- Job: the two feelers of a toy ladybug for children from 12 months. They must be soft to fall on and stand up again after being bent.
- Seat: a slot across the neck of the painted MDF body, 26 mm long, 6 mm wide and 12 mm deep, with round ends. Datum: the middle of the slot's mouth.
- The toy's back rises 39 mm above the mouth; the feelers stay below its top.
- Load: a 90 N pull on either feeler, straight out of the slot.
- If it ever comes out, the loose piece must not fit a cylinder 31.7 mm across.
- It will be chewed and wiped damp.
- Quantity: 10,000 toys a year, two feelers each.

A single feeler would fit the cylinder, so both are made as one fork. It measures 32.9 mm over the tips and 32.2 mm across at its narrowest, which clears 31.7 mm by only 0.5 mm; the die has to hold that.

The material is black polyester needle felt, 6 mm thick to fill the slot, blanked flat with a steel-rule die. Each stem is 7 mm wide, wider than the felt is thick, so it cuts cleanly. At 90 N one stem carries 90 / (7 x 6) = 2.1 MPa, so the felt must be bought at 5 MPa or more.

The stems curve outward to 10 mm round tips, 22.7 mm above the mouth. The root is 24 mm wide, tapering to 19 mm to lead it in, and 12 mm deep. Its two glued faces give about 480 mm², or 0.19 MPa. The slot's round ends squeeze the root's upper corners and leave a way out for air and glue.

CAD program (CadQuery, mm):

```python
"""Antenna."""

import math

import cadquery as cq

FELT_T = 6  # not 5, since a thinner cutter for its slot can't reach down past the back
STEM_W, KNOB_D, FELT_R = 7, 10, 1  # as seen from the front
STEM_STRAIGHT, STEM_R, STEM_SWEEP = 6, 25, 28  # the stems curve outward
ROOT_W, ROOT_TIP_W, ROOT_L = 24, 19, 12  # the root tapers to lead it in


def stem_point(radius, sweep):
    """A point about the centre of the stem's curve, by the angle swept from its start."""
    a = math.radians(sweep)
    return (
        (ROOT_W - STEM_W) / 2 + STEM_R - radius * math.cos(a),
        STEM_STRAIGHT + radius * math.sin(a),
    )


outer_r, inner_r = STEM_R + STEM_W / 2, STEM_R - STEM_W / 2
stem = (
    cq.Workplane("XY")
    .moveTo(*stem_point(outer_r, 0))
    .threePointArc(stem_point(outer_r, STEM_SWEEP / 2), stem_point(outer_r, STEM_SWEEP))
    .lineTo(*stem_point(inner_r, STEM_SWEEP))
    .threePointArc(stem_point(inner_r, STEM_SWEEP / 2), stem_point(inner_r, 0))
    .close()
    .extrude(FELT_T / 2, both=True)
)
knob = (
    cq.Workplane("XY")
    .moveTo(*stem_point(STEM_R, STEM_SWEEP))
    .circle(KNOB_D / 2)
    .extrude(FELT_T / 2, both=True)
)
stem = stem.union(knob)
# the two corners where the stem meets the knob
stem = stem.edges("|Z").sort(lambda e: e.Center().y)[2:4].fillet(FELT_R)

# The fork leaves the body at the origin.
fork_r = ROOT_W / 2 - STEM_W
root = (
    cq.Workplane("XY")
    .moveTo(-fork_r, STEM_STRAIGHT)
    .threePointArc((0, STEM_STRAIGHT - fork_r), (fork_r, STEM_STRAIGHT))
    .lineTo(ROOT_W / 2, STEM_STRAIGHT)
    .lineTo(ROOT_W / 2, 0)
    .lineTo(ROOT_TIP_W / 2, -ROOT_L)
    .lineTo(-ROOT_TIP_W / 2, -ROOT_L)
    .lineTo(-ROOT_W / 2, 0)
    .lineTo(-ROOT_W / 2, STEM_STRAIGHT)
    .close()
    .extrude(FELT_T / 2, both=True)
    .edges("|Z")
    .edges("<Y")
    .fillet(FELT_R)
)

antenna = root.union(stem).union(stem.mirror("YZ"))

result = antenna
```
